On a hand-guided lifting tool, two handlebars of 26 mm tube cross the tops of upright posts, also 26 mm round, and a third such tube carries a control head on its flat steel underside; one part, 120 a year, must make all three joints so that the tube can be released. Taking the tube's axis as datum, post top or head lies 21 mm away, square to it. Two caps close each joint from the other side, each 24 mm long and 46 mm wide with two M6 screws 35 mm apart, their faces stopping 3 mm short of the axis, and a push of 200 N near the handlebar's end brings 123 N m that tries to tip the tube out along its length.

The tipping moment wants length. Two caps 42 mm apart turn 123 N m into 2.9 kN at a cap, or 1.5 kN a screw, while an M6 tightened to 5 N m clamps with about 4 kN. The saddle is therefore 66 mm long, one cap at each end.

That spacing also serves the post. The screws' tips come out in open notches 11 mm wide, and between the two pairs 31 mm of plain back remains, enough for a 26 mm post and its weld.

Welding to post and head decides the material, S355. It is milled from 50 x 25 flat bar: 46 mm wide, a 26 mm half-bore, and 8 mm of steel behind the tube. The face stops 3 mm short of the axis, so a 6 mm gap is left to the caps and the screws always grip the tube. The M6 threads are 8 mm long, straight in the steel, with no nuts to hold.

The model, in CadQuery:

```python
"""Clamp saddle. The tube's axis is X, and Z points from it to the post or head; on a post the saddle sits the other way up."""

import cadquery as cq

BOTH = (-1, 1)
TUBE = 26
CLAMP_L, CLAMP_W, CLAMP_GAP, CLAMP_BACK, CLAMP_SEAT, CLAMP_PITCH, CLAMP_NOTCH = 24, 46, 3, 21, 11, 35, 11
CLAMP_EDGE = 3
SADDLE_STATIONS = (-21, 21)
stations = SADDLE_STATIONS
screw_hole = 6
centre_hole = 0

tube = cq.Workplane("YZ").circle(TUBE / 2).extrude(2 * CLAMP_L, both=True)
notches = (
    cq.Workplane("XY", origin=(0, 0, CLAMP_SEAT))
    .pushPoints([(x, s * (CLAMP_PITCH / 2 + 10)) for x in stations for s in BOTH])
    .slot2D(20 + CLAMP_NOTCH, CLAMP_NOTCH, 90)
    .extrude(CLAMP_BACK)
)

half = (
    cq.Workplane("XY", origin=(0, 0, CLAMP_GAP))
    .box(CLAMP_L + stations[-1] - stations[0], CLAMP_W, CLAMP_BACK - CLAMP_GAP, centered=(True, True, False))
    .faces(">Z").edges("|X").chamfer(CLAMP_EDGE)
    .cut(tube)
    .cut(notches)
    .faces(">Z").workplane(origin=(0, 0, CLAMP_BACK))
    .pushPoints([(x, s * CLAMP_PITCH / 2) for x in stations for s in BOTH])
    .hole(screw_hole)
)
if centre_hole:
    half = half.faces(">Z").workplane(origin=(0, 0, CLAMP_BACK)).hole(centre_hole)

result = half
```
